Inside a walking toy, a link on each side carries motion from a front crank to a rear leg. 200,000 a year. Points are (y ahead, z up) from the floor under the rear hip; x is outward from the middle plane.

- Crank: axis (72,37), pin 9.1 mm thick on a 3 mm throw, one turn a second.
- Rear leg: pivots at (0,35) and swings 14.5° each way. Its socket, 5.4 mm wide, lies 12 mm above the pivot and opens at x = 29.5.
- Between them is a body wall, x = 27.5 to 29, with a curved window 6.2 mm wide for the connection.
- The crank's disc ends at x = 24.6. A fixed rib ends there too, with a 2.4 mm pin at (12,45.2) that reaches x = 27.
- The link must aim itself at the window while the body is closed, before the leg is on.
- Force: about 1.5 N walking; 37.5 N push or pull when a child twists the leg near dead centre.

There are 2.9 mm between crank disc and body wall, so the link is a flat bar, 2 mm thick and 7.6 mm wide. Acetal runs on the crank pin with a trace of grease, and moulding makes bar, eye and peg in one shot.

The eye is 9.4 mm, 0.3 mm over its pin. The peg lies 72.6 mm away and reaches through the window into the leg. It is 5 mm thick and cored to a wall of about 1.3 mm, so it doesn't sink. Its tip has a 1 mm lead-in.

A slot 10.2 mm long and 4.2 mm wide rides on the fixed pin. It leaves the stroke free but keeps the peg in front of the window during assembly.

Walking hardly loads the bar. A 37.5 N pull gives 5.5 MPa of plain tension beside the slot. In push, a plain strut of this size bows at about 25 N. The peg's offset adds bending both ways. The twist is therefore the weak case and must be tested.

CAD program (OpenSCAD, mm):

```openscad
// Side link. The origin is on the crank pin's axis, at the bar's inner face (x = 24.8 in the toy); X runs back to the peg and Z outward.

$fn = 96;
eps = 0.01;

DRAFT = 0.7;  // degrees on ribs, bosses and cores
PLAY = 0.3;  // on the diameter of moulded pivots
LEAD_IN = 0.4;
HIP_Z = 35;  // height of the rear hips
CRANK = [72, 37];  // so far forward that the centre of mass stays behind the diagonal of the standing feet
THROW = 3;  // crank radius
LEVER = 12;  // height of the link's peg over the rear hip
LINK_L = norm([CRANK[0], HIP_Z + sqrt(LEVER^2 - THROW^2) - CRANK[1]]);
LINK_X = 24.8;
LINK_T = 2;
LINK_W = 7.6;
LINK_RIM = 1.6;
LINK_PIN_LEAD = 1;
LINK_GUIDE = 12;  // from the peg to the middle of the slot
LINK_SLOT_W = 4.2;
ROOT_D = 9;
LINK_EYE = ROOT_D + PLAY + 0.1;  // the crank pin is thicker there by its draft
GUIDE_D = 5;  // the link's peg: thickness at its tip
GUIDE_END = 36;  // the x in the toy where it ends

function slope(run, draft = DRAFT) = abs(run) * tan(draft);

// A round core along Z, d across at its tip and drafted toward its root below.
module core(d, tip, root) {
    translate([0, 0, root])
        cylinder(h = tip - root, r1 = d / 2 + slope(tip - root), r2 = d / 2);
}

// A round boss like the core, with its tip chamfered by lead.
module peg(d, tip, root, lead) {
    rotate_extrude()
        polygon([
            [0, root],
            [d / 2 + slope(tip - root), root],
            [d / 2 + slope(lead), tip - lead],
            [d / 2 - lead, tip],
            [0, tip]
        ]);
}

// A cored through hole up from z = 0, d across at its mouth, with lead-in and draft.
module pilot(d, depth) {
    rotate_extrude()
        polygon([
            [0, -eps],
            [d / 2 + LEAD_IN + eps, -eps],
            [d / 2, LEAD_IN],
            [d / 2 - slope(depth + eps - LEAD_IN), depth + eps],
            [0, depth + eps]
        ]);
}

module bar() {
    difference() {
        union() {
            translate([0, -LINK_W / 2])
                square([LINK_L, LINK_W]);
            circle(LINK_EYE / 2 + LINK_RIM);
            translate([LINK_L, 0])
                circle(GUIDE_D / 2 + LINK_RIM);
        }
        translate([LINK_L - LINK_GUIDE, 0])
            hull()
                for (x = [-THROW, THROW])
                    translate([x, 0])
                        circle(d = LINK_SLOT_W);
    }
}

difference() {
    union() {
        linear_extrude(LINK_T)
            bar();
        translate([LINK_L, 0, 0])
            peg(GUIDE_D, GUIDE_END - LINK_X, LINK_T - eps, LINK_PIN_LEAD);
    }
    translate([LINK_L, 0, 0])
        core(GUIDE_D - 2.6, GUIDE_END - LINK_X - 1.8, -eps);
    pilot(LINK_EYE, LINK_T);
}
```
